On the outside of a toy robot's left arm a child plugs a small cannon of about 4 g, and this shell half carries it. With the forearm level, and measured from the shoulder axis, the cannon's two 2 mm pegs, 2.8 mm long, enter 23.5 and 32.5 mm ahead and 24 mm below. Its plate lies flat 7.8 mm from the arm's seam, from 19.4 to 38 mm ahead and 18 to 29.2 mm below, and further forward the cannon comes within 7.7 mm of the seam beside the hand. The inner shell half offers ribbed holes for 2 mm pegs, 3.1 mm deep, at 6.4 mm ahead; at 14.5 ahead and 25 below; and at 47.6 ahead and 27.2 below. The two halves also share an open grip in the fist, 2.4 mm wide across the seam, from 38.1 to 44.7 mm ahead, which runs from the top of the hand down to 26.2 mm below the axis. The arm is posed by hand and gets dropped with the toy. Quantity: 100,000 a year.

The cannon needs a plain seat, so the forearm's outside is flat at 7.8 mm, with no raised panel. The hand stays at 7.6 mm or lower and passes under the cannon's body. Two through holes with crush ribs, 2.8 mm long, take the cannon's pegs to their full length. Thick bosses behind them keep the thin wall from splitting. The bevel round the forearm's outside is only 0.5 mm, which leaves a wall of 0.8 mm at the mouth of the front hole. A bevel of 1.3 mm would touch that hole and leave no wall there, only a sharp lip that can chip.

Three pegs of this half's own, 2 mm across and 2.8 mm long, press into the inner half. They stand far apart, at shoulder, elbow and hand, so the long seam stays shut without screws, and they end 0.3 mm short of their holes' floors.

I choose ABS for its toughness in a fall, with walls of about 1.2 mm. Shoulder ball, shoulder plate, rams and fingers are one skin that slopes away from the seam. Pegs and holes point the same way, and a mould without side cores makes the whole piece.

CAD program (build123d, mm):

```python
"""Left arm outer."""

import math
from functools import cache
from build123d import *

WALL = 1.2
DRAFT = 1.2
CORE_DRAFT = 0.7  # on bosses, bores and ribs
PLAY = 0.2  # across a running or slip fit between two mouldings
CRUSH, RIB_H = 0.1, 0.22  # crush ribs, knurls and barbs bite so deep on each side, and stand so high
PEG_D, PEG_L, PEG_BOSS_D = 2, 2.8, 4.4
BALL_AT, BALL_R, BALL_H, BALL_BAND = (-1, 0), 10.2, 9.6, 1.1
PAULDRON = [(-15, -7.3, 0.5), (-18.2, 0, 9), (-15, 9, 14), (-4, 14.6, 22), (7, 15, 1.6), (9.8, 9.8, 0.5), (-2, 9, 16), (-10, 4, 10), (-11, -7.3, 0.5)]
PAULDRON_H, PAULDRON_TIP = 10.2, [(-7.6, 3.8), (2.4, 10.3)]  # height of its side at the tip, and where that reaches the full height
BADGE = [(-1, -18.4, -14, 2.8, 0.3, 0.3), (3, -18.2, -14, 4.3, 0.3, 0.3), (7, -16.6, -13, 5.8, 0.3, 0.3)]
ARM_BLOCKS = [(-7.2, 2.6, -11.5, -5.5, 7, 0.4), (-8.2, 3.6, -11.9, -6.5, 3, 0.3), (-6.2, 2.2, -20, -10, 3.6, 0.6),  # x0, x1, y0, y1, high, edge: upper arm
              (-11, -7.6, -31.8, -17.6, 8.6, 0.8), (-22, -10, -19, -15.4, 4.8, 0.8), (-26, -9.4, -34.5, -31, 4.4, 0.8), (-38, -33, -29, -20, 5, 0.5)]  # cuff, pads and wrist
RAM_X, RAM_W = (-5.6, -1.2), 2.6
RAMS = [[(y, x - more, x + RAM_W + more, 6 + more, 1.2 + more, 1.2 + more) for y in ends] for x in RAM_X for ends, more in (((-20, -11), 0), ((-19.6, -17.9), 0.4))]  # rods and their collars
ELBOW = [(-9, -19), (3.8, -19), (3.8, -25), (2.6, -26), (2.6, -31.5, 4.5), (-9, -31.5)]
ELBOW_RIB = [(-8, -18), (4.8, -18), (4.8, -26), (3.8, -32.8, 5), (-8, -32.8)]
ELBOW_H, ELBOW_DISC_AT = 7, (-3.2, -26.8)
FOREARM = [(-35.4, -18.6), (-22, -17.2), (-8.4, -17), (-8.4, -33), (-24, -33), (-34.6, -31.2)]
FOREARM_H, FOREARM_EDGE = 7.8, 0.5  # a wider bevel would thin the wall at the mouth of the front cannon hole
SIDE_BOX = (-21, -10.4, -28.6, -19.6, 10.2, 1)
PALM = [(-46.4, -16.2, 0.6), (-36.2, -16.2, 2), (-36.2, -31.2, 2), (-46.4, -31.2, 0.6)]
PALM_H, FINGER_X, FINGER_H, FINGER_Y, FINGERS = 7.6, (-52.6, -44), 6.9, (-31, -16.6), 4
ARM_PEGS = [(-6.4, 0), (-14.5, -25), (-47.6, -27.2)]
RIFLE_Y = -9.5
BLADE_T = 2.2
GRIP_X, GRIP_END, GUARD_Y = (-44.6, -38.2), -16.7, (-12.4, -10.5)
CANNON_PEGS = [(-32.5, -24), (-23.5, -24)]  # into the forearm
CUT = Mode.SUBTRACT
THROUGH = 40


def slope(degrees):
    return math.tan(math.radians(degrees))


def polar(radius, degrees, origin=(0, 0)):
    return origin[0] + radius * math.cos(math.radians(degrees)), origin[1] + radius * math.sin(math.radians(degrees))


def box(x0, x1, y0, y1):
    return [(x0, y0), (x1, y0), (x1, y1), (x0, y1)]


def outline(corners, inset=0.0, z=0.0):
    """The closed wire through the corners, moved in by inset."""
    spots = [Vector(c[0], c[1], z) for c in corners]
    count = len(spots)
    hand = math.copysign(1, sum(spots[k - 1].cross(spots[k]).Z for k in range(count)))
    bends = []
    for k, corner in enumerate(corners):
        come, go = (spots[k] - spots[k - 1]).normalized(), (spots[(k + 1) % count] - spots[k]).normalized()
        turn = math.atan2(come.cross(go).Z, come.dot(go))
        inward = Vector(0, 0, hand).cross(come + go).normalized()
        tip = spots[k] + inward * (inset / math.cos(turn / 2))
        if len(corner) == 2:
            bends.append([tip])
            continue
        convex = math.copysign(1, turn * hand)
        radius = max(corner[2] - convex * inset, 0.2)
        reach = radius * abs(math.tan(turn / 2))
        bends.append([tip - come * reach, tip + inward * (convex * radius * (1 / math.cos(turn / 2) - 1)), tip + go * reach])
    edges = []
    for k, bend in enumerate(bends):
        edges += [Edge.make_three_point_arc(*bend)] if len(bend) == 3 else []
        edges.append(Edge.make_line(bend[-1], bends[(k + 1) % count][0]))
    return Wire(edges)


def ruled_loft(wires):
    """Straight from wire to wire, with true planes wherever a side is flat."""
    faces = []
    for face in Solid.make_loft(wires, ruled=True).faces():
        corners = [Vector(v) for v in face.vertices()]
        if face.geom_type == GeomType.BSPLINE and len(corners) == 4:
            corners = [face.position_at(*uv) for uv in ((0, 0), (1, 0), (1, 1), (0, 1))]
            normal = (corners[2] - corners[0]).cross(corners[3] - corners[1]).normalized()
            if all(abs((face.position_at(*uv) - corners[0]).dot(normal)) < 1e-8 for uv in ((1, 0), (0.5, 0), (0.5, 1), (0, 0.5), (1, 0.5))):
                face = Face(Wire.make_polygon(corners))
        faces.append(face)
    return Solid(Shell(faces)).fix()


def pad(corners, top, edge=0.0, inset=0.0, base=0.0, draft=DRAFT):
    """A drafted prism that narrows from base to top (either may be the higher), with a bevel of edge round its top."""
    way, high = math.copysign(1, top - base), abs(top - base)
    lean = (high - edge) * slope(draft)
    levels = [(inset, base), (inset + lean, top - way * edge)] + ([(inset + lean + edge, top)] if edge else [])
    return ruled_loft([outline(corners, *level) for level in levels])


def block(x0, x1, y0, y1, top, edge=0.0, **how):
    return pad(box(x0, x1, y0, y1), top, edge, **how)


def turned(profile, at=(0, 0)):
    """The profile (radius, z), revolved about an upright axis."""
    return Solid.revolve(Face(Wire.make_polygon([(at[0] + r, at[1], z) for r, z in profile])), 360, Axis((*at, 0), (0, 0, 1)))


def post(at, d, top, edge=0.0, base=0.0, draft=DRAFT):
    """A round pad."""
    way = math.copysign(1, top - base)
    r = d / 2 - (abs(top - base) - edge) * slope(draft)
    return turned([(0, base), (d / 2, base), (r, top - way * edge), *([(r - edge, top)] if edge else []), (0, top)], at)


def tower(at, d, floor=0.0):
    """A round that widens upward from floor: a boss that hangs in the inside, or a pocket in the outside."""
    return post(at, d, floor + THROUGH, base=floor, draft=-CORE_DRAFT)


def peg(at, base=0.0, length=-PEG_L):
    return post(at, PEG_D, base + length, 0.3, base, draft=0)


def peg_hole(at, base=0.0, depth=PEG_L + 0.3, d=PEG_D, ribs=4):
    """The peg touches only sharp ribs, and crushes them. Their width, not the interference, sets the load: 25 N to press, 14 to 21 MPa in the boss."""
    tip = d / 2 - CRUSH
    root, step = tip + RIB_H, 360 / ribs
    half = math.degrees(RIB_H * slope(30) / root)
    corners = [polar(r, k * step + turn, at) for k in range(ribs) for r, turn in ((root, -half), (tip, 0), (root, half), (root, step / 2))]
    return pad(corners, base + depth, base=base, draft=0)


def section(y, x0, x1, high, r0, r1, shear, round_corners, base):
    """An arch across y, with drafted sides; shear leans it, so that a body's ends have draft too."""
    def spot(x, z):
        return Vector(x, y + shear * z, base + z)

    def side(x, r, way):
        knee = high - min(r, 0.88 * high)
        foot, start, end = spot(x, 0), spot(x + way * knee * slope(DRAFT), knee), spot(x + way * (high * slope(DRAFT) + r), high)
        tip = spot(x + way * high * slope(DRAFT), high)
        corner = Edge.make_bezier(start, start + (tip - start) * 0.56, end + (tip - end) * 0.56, end) if round_corners else Edge.make_line(start, end)
        return foot, end, [Edge.make_line(foot, start), corner]

    spare = min(1, (x1 - x0 - 2 * high * slope(DRAFT) - 0.1) / (r0 + r1))
    (a, b, left), (c, d, right) = side(x0, r0 * spare, 1), side(x1, r1 * spare, -1)
    return Wire([*left, Edge.make_line(b, d), *right[::-1], Edge.make_line(c, a)])


def swell(rows, inset=0.0, ends=None, round_corners=True, ruled=False, base=0.0):
    """A body along y through rows. inset gives the room inside it; ends moves its two ends in (by inset, if left out)."""
    first, last = ends or (inset, inset)
    wires = []
    for k, (y, x0, x1, high, r0, r1) in enumerate(rows):
        end = (k == 0) - (k == len(rows) - 1)
        y += {1: first, 0: 0, -1: -last}[end]
        wires.append(section(y, x0 + inset, x1 - inset, high - inset - base, max(r0 - 0.6 * inset, 0.2), max(r1 - 0.6 * inset, 0.2), end * slope(DRAFT), round_corners, base))
    return ruled_loft(wires) if ruled or len(rows) == 2 else Solid.make_loft(wires)


def ridge(rows, inset=0.0, ends=None, base=0.0):
    """A faceted body along y through rows."""
    return swell(rows, inset, ends, False, True, base)


def across(corners, x0, x1):
    """The outline (y, z), drawn out along x."""
    return Solid.extrude(Face(outline(corners)).moved(Location(Plane.YZ.offset(x0))), (x1 - x0, 0, 0))


def spot(at, degrees=0.0):
    return Location((*at, 0), (0, 0, degrees))


def dome(inset=0.0):
    r, high, (x, y) = BALL_R - inset, BALL_H - inset, BALL_AT
    arc = Edge.make_bezier((x + r, y, 0), (x + r - 0.2, y, 0.52 * high), (x + 0.6 * r, y, high - 0.25), (x + 1, y, high))
    profile = Wire([arc, *Wire.make_polygon([(x + 1, y, high), (x, y, high), (x, y, 0), (x + r, y, 0)], close=False).edges()])
    return Solid.revolve(Face(profile), 360, Axis((x, y, 0), (0, 0, 1))).rotate(Axis((x, y, 0), (0, 0, 1)), -90)


def pauldron(inset=0.0):
    (y0, z0), (y1, z1) = PAULDRON_TIP
    taper = across([(y0, z0 - 1.15 * inset), (y1, z1 - 1.15 * inset), (y1, 20), (y0, 20)], -30, 0)
    return (pad(PAULDRON, PAULDRON_H - inset, 0.6, inset) if inset else pad(PAULDRON, PAULDRON_H, 1.3)) - taper


def fingers():
    (x0, x1), (low, high) = FINGER_X, FINGER_Y
    pitch = (high - low) / FINGERS
    steps = [(low + (k + f) * pitch, groove) for k in range(FINGERS) for f, groove in ((0, 0.3), (0.09, 0), (0.91, 0))] + [(high, 0.3)]
    return ridge([(y, x0 + groove, x1, FINGER_H - groove, 2.6, 0.2) for y, groove in steps])


@cache
def arm_skin():
    band = [(y, BALL_AT[0] - BALL_R - 0.5, BALL_AT[0] + BALL_R + 0.5, BALL_H + 0.5, BALL_R + 0.2, BALL_R + 0.2) for y in (-BALL_BAND, BALL_BAND)]
    with BuildPart() as skin:
        add([dome(), swell(band), pauldron(), ridge(BADGE)])
        add([*[block(*size) for size in ARM_BLOCKS], *[swell(rows) for rows in RAMS], pad(ELBOW, ELBOW_H, 0.5), pad(ELBOW_RIB, 3, 0.3), pad(FOREARM, FOREARM_H, FOREARM_EDGE), pad(PALM, PALM_H, 1.4), fingers()])
        add([post(ELBOW_DISC_AT, 8, ELBOW_H + 0.5, 0.2, ELBOW_H - 1), post(ELBOW_DISC_AT, 5.2, ELBOW_H + 1.3, 0.3, ELBOW_H - 1)])
    return skin.part


@cache
def arm_room(side_box):
    upper, cuff = ARM_BLOCKS[0], ARM_BLOCKS[3]
    with BuildPart() as room:
        add([dome(WALL), pauldron(WALL) - tower(BALL_AT, 2 * BALL_R - 0.5), block(*upper[:3], -3, upper[4] - WALL, inset=WALL), block(-4.8, 0.8, -22, -8, 2.3)])
        add([pad(ELBOW, ELBOW_H - WALL, inset=WALL), block(-14, -5, cuff[2] + 2, cuff[3] - 3, ELBOW_H - WALL - 0.2), pad(FOREARM, FOREARM_H - WALL, 0.7, WALL)])
        add([pad(PALM, PALM_H - WALL, 0.7, WALL), block(FINGER_X[0] + 1.7, PALM[0][0], FINGER_Y[0] + 1.4, FINGER_Y[1] - 1.4, FINGER_H - 1.8, 1.4)])
        if side_box:
            add(block(*SIDE_BOX[:4], SIDE_BOX[4] - WALL, inset=WALL + 0.2))
        add([tower(at, PEG_BOSS_D) for at in ARM_PEGS], mode=CUT)
    return room.part


def grip_slit(rifle):
    """This half's side of the opening in the fist. With rifle set, it would also open forward for a trigger guard; this arm has the plain one."""
    (x0, x1), end, guard = GRIP_X, RIFLE_Y + GRIP_END, RIFLE_Y + GUARD_Y[0] - 0.2
    x0, x1 = x0 - PLAY / 2, x1 + PLAY / 2
    front = [(-60, -14), (-60, guard), (x0, guard)] if rifle else [(x0, -14)]
    return pad([*front, (x0, end), (x1, end), (x1, -14)], (BLADE_T + PLAY) / 2, draft=0)


with BuildPart() as shell:
    add(arm_skin())
    add([arm_room(False) - [tower(at, PEG_BOSS_D, FOREARM_H - PEG_L) for at in CANNON_PEGS], grip_slit(False)], mode=CUT)
    add([peg_hole(at, FOREARM_H, -PEG_L - 0.5) for at in CANNON_PEGS], mode=CUT)
    add([peg(at) for at in ARM_PEGS])

result = shell.part
```
